In a milling machine's spindle gearbox, three wheels slide together on a splined shaft. This part is the sleeve that holds them together.

Distances are from its front end. The shaft has six straight splines, 32 mm inside, 36 outside and 6 wide. The slow wheel sits at 0 to 28 and brings 360 N m; the middle wheel sits at 52 to 76 and brings 103 N m. Starting the motor briefly multiplies both by 2.2. Both have 49.98 mm bores, which can take as many keyways as you need for our 8 x 7 x 20 keys, 3.3 mm deep. Between them runs a shift fork with jaws 50.2 mm wide.

The third pair meshes at 78 to 88. Its driving wheel has 67 teeth of module 2.5, 117.5 mm from our axis.

Oil drips on everything. The cluster turns at up to 3140 rpm and is shifted at rest. Yearly need: 200.

The 117.5 mm between the axes leaves 27 teeth for the third wheel. Its roots are only 61.25 mm across. As a separate wheel on a 50 mm seat it would have 2.3 mm left above its keyway, so I cut it on the sleeve.

The slow wheel's 360 N m is 14.4 kN at the seat. One key, with 12 mm of straight flank standing 3 mm out, would see 400 MPa. Three keys see 133 MPa each, 290 at starting. A deeper key is no way out, because the 4 mm keyseats already leave just 2.9 mm over the spline slots. The middle wheel needs only one.

The sleeve is turned from 16MnCr5, broached, hobbed and case-hardened, because the tooth ends knock together in shifting; their tips are chamfered by 1 mm. The 50 mm outside is then ground for the wheels and the fork. The splines have 0.12 mm of play at the flanks, so that the cluster slides by hand.

The model, in CadQuery:

```python
"""Triple hub."""

import math
import cadquery as cq


def polar(radius, angle):
    return radius * math.cos(math.radians(angle)), radius * math.sin(math.radians(angle))


KEYS = {6: (6, 3.5, 2.8), 8: (7, 4, 3.3), 20: (12, 7.5, 4.9)}  # DIN 6885 by width: height, depth in the shaft, in the hub
KEY_LENGTH = 20
THIRD_SPLINE = (32, 36, 6)
RUN = 0.05
SPLINE_PLAY = 0.12
SPLINE_CHAMFER = 0.5
MAIN_MODULE = 2.5
TRIPLE_TEETH = ((17, 77), (41, 53), (67, 27))  # fixed on the second shaft, sliding on the third
SLOW_HUB, SLOW_KEY_ANGLES = (80, 28), (0, 120, 240)  # of the wheel with 77 teeth
TRIPLE_STEP = 26
TRIPLE_WIDE = 24
GEAR_FACE = 10


def keyseat(d, z, wide=8, length=KEY_LENGTH, angle=0):
    """The room of a parallel key in a shaft."""
    height, depth, _ = KEYS[wide]
    key = cq.Workplane("YZ", origin=(d / 2 - depth, 0, z)).slot2D(length, wide, 90).extrude(height)
    return key.rotate((0, 0, 0), (0, 0, 1), angle)


def spline(size, length, fit):
    """Six straight-sided splines, centred on the minor diameter. A hub's lands are chamfered, and one that slides has more play at tips and flanks."""
    edge = SPLINE_CHAMFER
    minor, major, half = ((s + more) / 2 for s, more in zip(size, (fit, SPLINE_PLAY, SPLINE_PLAY)))
    tip, foot, root = (math.degrees(math.asin(v / r)) for v, r in ((half, major), (half, minor + edge), (half + edge, minor)))
    profile = cq.Workplane("XY").moveTo(*polar(major, -tip))
    for a in range(0, 360, 60):
        if a:
            profile = profile.lineTo(*polar(major, a - tip))
        profile = (
            profile.threePointArc(polar(major, a), polar(major, a + tip))
            .lineTo(*polar(minor + edge, a + foot))
            .lineTo(*polar(minor, a + root))
            .threePointArc(polar(minor, a + 30), polar(minor, a + 60 - root))
            .lineTo(*polar(minor + edge, a + 60 - foot))
        )
    return profile.close().extrude(length)


def flank(module, count, thin=0.06):
    """Three points of a 20 degree involute flank: (radius, angle from the tooth's middle)."""
    pitch = module * count / 2
    base = pitch * math.cos(math.radians(20))
    involute = lambda r: math.tan(math.acos(base / r)) - math.acos(base / r)
    half = (math.pi / 2 - thin) / count + involute(pitch)
    return [(r, math.degrees(half - involute(r))) for r in (max(base, pitch - 1.25 * module), pitch, pitch + module)]


def teeth(module, count, z0, z1, edge):
    """A spur gear's disc, with a tooth on +x; edge chamfers the tips of a gear that slides into mesh."""
    side, root = flank(module, count), module * (count / 2 - 1.25)
    profile = cq.Workplane("XY", origin=(0, 0, z0)).moveTo(*polar(root, -side[0][1]))
    for k in range(count):
        a = 360 * k / count
        if k:
            profile = profile.lineTo(*polar(root, a - side[0][1]))
        rising = [polar(r, a - b) for r, b in side]
        falling = [polar(r, a + b) for r, b in reversed(side)]
        profile = (
            profile.lineTo(*rising[0])
            .threePointArc(rising[1], rising[2])
            .lineTo(*falling[0])
            .threePointArc(falling[1], falling[2])
            .lineTo(*polar(root, a + side[0][1]))
        )
    gear = profile.close().extrude(z1 - z0)

    tip = module * (count / 2 + 1)
    blank = cq.Workplane("XY", origin=(0, 0, z0)).circle(tip + edge).extrude(z1 - z0).edges("%CIRCLE").chamfer(2 * edge)
    return gear.intersect(blank)


hub = cq.Workplane("XY").circle(50 / 2).extrude(3 * TRIPLE_STEP).faces("<Z").edges().chamfer(0.5)
hub = hub.union(teeth(MAIN_MODULE, TRIPLE_TEETH[2][1], 3 * TRIPLE_STEP, 3 * TRIPLE_STEP + GEAR_FACE, edge=1))
hub = hub.cut(spline(THIRD_SPLINE, 4 * TRIPLE_STEP, RUN))
hub = hub.cut(keyseat(50, 2 * TRIPLE_STEP + TRIPLE_WIDE / 2))
for angle in SLOW_KEY_ANGLES:
    hub = hub.cut(keyseat(50, SLOW_HUB[1] / 2, angle=angle))

result = hub
```
